Six electrical units, 4.75 kg together, need a carrier inside a robot cart. Distances run back from the column's rear face; heights are from the floor.

- Column: two M5 threads in its rear face, 2 mm left of the middle, at 400 and 695 mm.
- Beam: 40 mm square, welded to that face and running back, centred at 770 mm. Two M5 threads in its right side, 40 and 110 mm back.
- Right-hand units: 220 x 150, 150 x 90 and 150 x 60 mm, centred 145 mm back at 645, 490 and 392 mm.
- Left-hand units: 225 x 124, 159 x 97 and 120 x 60 mm, centred 145 mm back at 645, 480 and 392 mm.
- Each unit has four M3 feet at its ends, their holes 6 mm beyond the sizes above and 10 mm in from the unit's long sides.
- Arm connector: M18 panel socket on the right, 32 mm back at 490 mm.
- A fan stands 279 mm back. Keep above 340 mm.
- 60 a year.

One upright sheet can carry units on both faces, so I use a single plate with one bend. It is 4 mm galvanised steel, laser-cut and folded, and needs no paint. Four millimetres also hold an M3 thread directly, so the 24 unit screws need no nuts behind a crowded plate.

The plate is 276 mm long, which leaves 3 mm to the fan, and reaches from 360 to 790 mm. Its top lies against the beam's side. A 40 mm flange at the front lies against the column. The two fixings stand square to each other and steady the sheet both ways.

The upper front corner is cut away above 735 mm and for 30 mm back, since the beam and its weld are there. Fixing holes are 6 mm for M5, to take up the welded frame's error. The connector has an 18.2 mm hole.

The part in build123d (millimetres):

```python
"""Rack. The sheet that carries supplies and controller, between column and beam.

x runs forward from the column's middle, 50 mm ahead of its rear face; y runs to the left, and z up from the floor."""

from build123d import *

COLUMN_W = 100
ARM_SOCKET_M = 18
ARM_SOCKET_AT = (-82, 490)
BEAM_W = 40
BEAM_END = -326
BEAM_Z = 770
RACK_SCREWS_X = (-160, -90)
RACK_T, RACK_BOTTOM, RACK_FLANGE, RACK_FLANGE_TOP, RACK_SCREWS_Z = 4, 360, 40, 735, (400, 695)
EAR_L = 12
EQUIPMENT = {  # length, width, height; x, z on the rack; its side
    "Robot controller": ((220, 150, 55), (-195, 645), -1),
    "Safety relay unit": ((150, 90, 55), (-195, 490), -1),
    "Inrush limiter": ((150, 60, 30), (-195, 392), -1),
    "Motor supply": ((225, 124, 41), (-195, 645), 1),
    "Logic supply": ((159, 97, 30), (-195, 480), 1),
    "Support driver": ((120, 60, 30), (-195, 392), 1),
}
UP = (Align.CENTER, Align.CENTER, Align.MIN)
DOWN = (Align.CENTER, Align.CENTER, Align.MAX)


def drill(places, diameter, depth):
    with Locations(*places):
        Cylinder(diameter / 2, depth, align=DOWN, mode=Mode.SUBTRACT)


def ear_spots(size, z=0.0):
    return [Pos(x * (size[0] + EAR_L) / 2, y * (size[1] / 2 - 10), z) for x in (-1, 1) for y in (-1, 1)]


def on_side(side, x, z, y):
    """A place at y from the middle plane on that side (-1 right, 1 left), with z pointing outward and x forward."""
    return Pos(x, side * y, z) * Rot(-90 * side, 0, 0)


def rack_place(name):
    _, (x, z), side = EQUIPMENT[name]
    return on_side(side, x, z, -BEAM_W / 2 if side > 0 else BEAM_W / 2 + RACK_T)


def rack_flange_spots(out=0.0):
    return [Pos(-COLUMN_W / 2 - out, 2, z) * Rot(0, -90, 0) for z in RACK_SCREWS_Z]


ARM_SOCKET = on_side(-1, *ARM_SOCKET_AT, BEAM_W / 2 + RACK_T)


def bent_angle(corner, first, second, thickness):
    """The section of a sheet with one square bend: its outer corner, and the ends of its two legs."""
    corner, first, second = Vector(*corner), Vector(*first), Vector(*second)
    a, b = (first - corner).normalized() * thickness, (second - corner).normalized() * thickness
    section = Face(Wire.make_polygon([corner, first, first + b, corner + a + b, second + a, second]))
    section = section.fillet_2d(2 * thickness, [section.vertices().sort_by_distance(corner)[0]])
    return section.fillet_2d(thickness, [section.vertices().sort_by_distance(corner + a + b)[0]])


front, face, top = -COLUMN_W / 2, -BEAM_W / 2 - RACK_T, BEAM_Z + BEAM_W / 2
with BuildPart() as part:
    extrude(bent_angle((front, face, RACK_BOTTOM), (BEAM_END, face, RACK_BOTTOM), (front, face + RACK_FLANGE, RACK_BOTTOM), RACK_T), top - RACK_BOTTOM, dir=(0, 0, 1))
    with Locations((front, 0, RACK_FLANGE_TOP)):
        Box(60, 100, 100, align=UP, mode=Mode.SUBTRACT)
    drill(rack_flange_spots(RACK_T), 6, RACK_T)
    drill([on_side(-1, x, BEAM_Z, -face) for x in RACK_SCREWS_X], 6, RACK_T)
    drill([ARM_SOCKET], ARM_SOCKET_M + 0.2, RACK_T)
    drill([rack_place(name) * spot for name, (size, _, _) in EQUIPMENT.items() for spot in ear_spots(size)], 3, RACK_T)

result = part.part
```
